What we need is a removable cover for a servo bay in the underside of a wing, one per aircraft, 24 a year. It flies at up to 45 m/s in rain and sun, and the aircraft lands on grass.

The datum lies on the axis of the servo's shaft, which runs spanwise, at the point where the shaft leaves the servo's case. From there the opening reaches 34 mm inboard, 12.5 mm outboard, 17 mm forward and 31.5 mm aft, with 4 mm corners. The wing's outer surface is 8.6 mm below the shaft at the front edge, 7.3 at the shaft and 6 at the rear. A ledge 1.2 mm wide runs round the opening, 1.05 mm inside that surface; at the rear it is broken for the rod and for a lug of the servo. The servo's case reaches 5 mm below the shaft, from 7 mm ahead of it to 23 mm aft.

The servo's arm points down and swings from about 31° forward to 53° aft, 4.25 mm outboard of the datum. Its end reaches 11.2 mm from the shaft, about 4 mm beyond the wing's surface, and carries a clevis 2.9 mm wide. The rod goes aft, up into the wing.

The arm comes out below the wing, so the cover needs a bulge. An open slot would be simpler, but it would let in rain and grass.

I print it in nylon, 1 mm thick, with the wing's own surface outside, and paint it. It can't be thicker, for it clears the rear of the servo's case by only 0.1 mm; where a print touches the case, I sand its inside. It drops onto the ledge with 0.3 mm of gap all round and is taped down, so the crew can peel it off.

The bulge is a slim spindle along the airflow, 46.5 mm long, which uses nearly the whole length of the cover and keeps the slopes gentle. At 3 mm behind the shaft it has an outer radius of 7 mm and an inner one of 5.9; toward the tail its wall thins to about 0.7 mm. Straight below the shaft the inside lies about 12 mm down, so the arm's end at 11.2 clears it by 0.8 mm when it points straight down, and by 0.7 mm at the tightest, about 10° forward of that. Outside it stands up to 6.7 mm proud of the wing.

The part in CadQuery (millimetres):

```python
"""Flap servo cover right."""

import math
import cadquery as cq

WING = [  # x, leading edge, trailing edge
    (40, -12, -256),
    (400, -16, -252),
    (780, -23, -246),
    (1100, -33, -238),
    (1300, -47, -227),
    (1450, -66, -213),
    (1540, -88, -201),
    (1580, -113, -194),
    (1596, -141, -190),
    (1602, -164, -188),
]
WING_WALL = 0.48
WING_BULGE = (0.16, 0.058)
EDGE_LAND = 0.4
FLAP_LINE = ((76, -198), (777, -198))
FLAP_HORN_X = 403
SERVO_Z = 5.5
LINK_X = 4.25
WING_BAY = ((-34, 12.5), (-31.5, 17))
COVER = 1


def steps(a, b, count):
    return [a + (b - a) * k / count for k in range(count + 1)]


def along(rows, s):
    """The row at station s, on curves that pass through the given rows and never overshoot them."""
    k = max(min(sum(r[0] <= s for r in rows), len(rows) - 1), 1) - 1
    step = rows[k + 1][0] - rows[k][0]
    t, out = (s - rows[k][0]) / step, []
    for c in range(1, len(rows[0])):
        rate = [(rows[i + 1][c] - rows[i][c]) / (rows[i + 1][0] - rows[i][0]) for i in (max(k - 1, 0), k, min(k + 1, len(rows) - 2))]
        p, q = (2 * a * b / (a + b) * step if a * b > 0 else 0 for a, b in zip(rate, rate[1:]))
        out.append((1 + 2 * t) * (1 - t) ** 2 * rows[k][c] + t * (1 - t) ** 2 * p + t * t * (3 - 2 * t) * rows[k + 1][c] + t * t * (t - 1) * q)
    return out


def aerofoil(rows, bulges, wall):
    """The two forms of a flying surface: its deep side, and its flat side, which carries the hinges."""

    def deep(x, t):
        lead, trail = along(rows, abs(x))
        c = t * t
        return lead + (trail - lead) * c, (lead - trail) * bulges[0] * t * (1 - c) * (1 + 0.35 * c) + EDGE_LAND * c

    def flat(x, t):
        lead, trail = along(rows, abs(x))
        c = t * t
        return lead + (trail - lead) * c, (lead - trail) * bulges[1] * t * max(1 - (c / 0.64) ** 2, 0) ** 2 + wall * (1 - max(1 - t / 0.5, 0) ** 3)

    return deep, flat


wing_top, wing_bottom = aerofoil(WING, WING_BULGE, WING_WALL)


def sunk(form, s, t, depth):
    """The point that lies depth under the form's surface, in the plane of station s."""
    (u, h), (u0, h0), (u1, h1) = form(s, t), form(s, max(t - 0.001, 0)), form(s, min(t + 0.001, 1))
    if not depth:
        return u, h
    size = math.copysign(math.hypot(u1 - u0, h1 - h0), form(s, 1)[0] - form(s, 0)[0])
    nu, nh = (h1 - h0) / size, (u0 - u1) / size
    (ua, ha), (ub, hb) = form(s - 0.5, t), form(s + 0.5, t)
    depth *= min(math.hypot(1, (ub - ua) * nu + (hb - ha) * nh), 2.2)
    return u + depth * nu, h + depth * nh


def turning(test, a, b):
    """Where test turns true, between a (false) and b (true)."""
    for _ in range(24):
        a, b = (a, (a + b) / 2) if test((a + b) / 2) else ((a + b) / 2, b)
    return b


def start_of(form, s, depth):
    """Where a section first stands over the parting plane at that depth."""
    above = lambda t: sunk(form, s, t, depth)[1] > -1e-6
    first = next(k / 50 for k in range(51) if above(k / 50))
    return first and turning(above, first - 0.02, first)


def wing_section(x, depth):
    """The wing's outline at x, less that depth all round, and without its thin trailing edge."""
    side = lambda form: [sunk(form, x, t, depth) for t in steps(start_of(form, x, depth), 0.94, 28)]
    points = [cq.Vector(x, y, z) for y, z in side(wing_top)[::-1]]
    points += [cq.Vector(x, y, -z) for y, z in side(wing_bottom)[1:]]
    skin = cq.Edge.makeSpline(points, parameters=list(range(len(points))))
    return cq.Wire.assembleEdges([skin, cq.Edge.makeLine(points[-1], points[0])])


def wing_bay(depth):
    """The wing around the servo, in the servo's frame."""
    x, y, z = FLAP_HORN_X - LINK_X, FLAP_LINE[0][1] + 62, SERVO_Z
    solid = cq.Solid.makeLoft([wing_section(s, depth) for s in steps(x - 45, x + 25, 4)])
    return cq.Workplane(obj=solid.translate(cq.Vector(-x, -y, -z)))


def spindle(ends, widest, radius, x, z):
    """A streamlined body along y."""
    return (
        cq.Workplane("XY", origin=(x, 0, z))
        .moveTo(0, ends[0])
        .spline([(radius, widest), (0, ends[1])], tangents=[(0.6, 1), (-1, 1)], includeCurrent=True)
        .close()
        .revolve(360, (0, 0), (0, 1))
    )


def servo_cover(outer, room, bay):
    """Flush in the skin and taped on, with a blister over a short arm."""
    (x0, x1), (y0, y1) = bay
    return (
        cq.Workplane("XY", origin=((x0 + x1) / 2, (y0 + y1) / 2, -25))
        .rect(x1 - x0 - 2 * 0.3, y1 - y0 - 2 * 0.3)
        .extrude(25)
        .edges("|Z")
        .fillet(4 - 0.3)
        .intersect(outer)
        .union(spindle((-31, 15.5), -3, 7, LINK_X, -6.4))
        .cut(spindle((-29.5, 14), -3, 5.9, LINK_X, -6.4))
        .cut(room)
    )


result = servo_cover(wing_bay(0), wing_bay(COVER), WING_BAY)
```
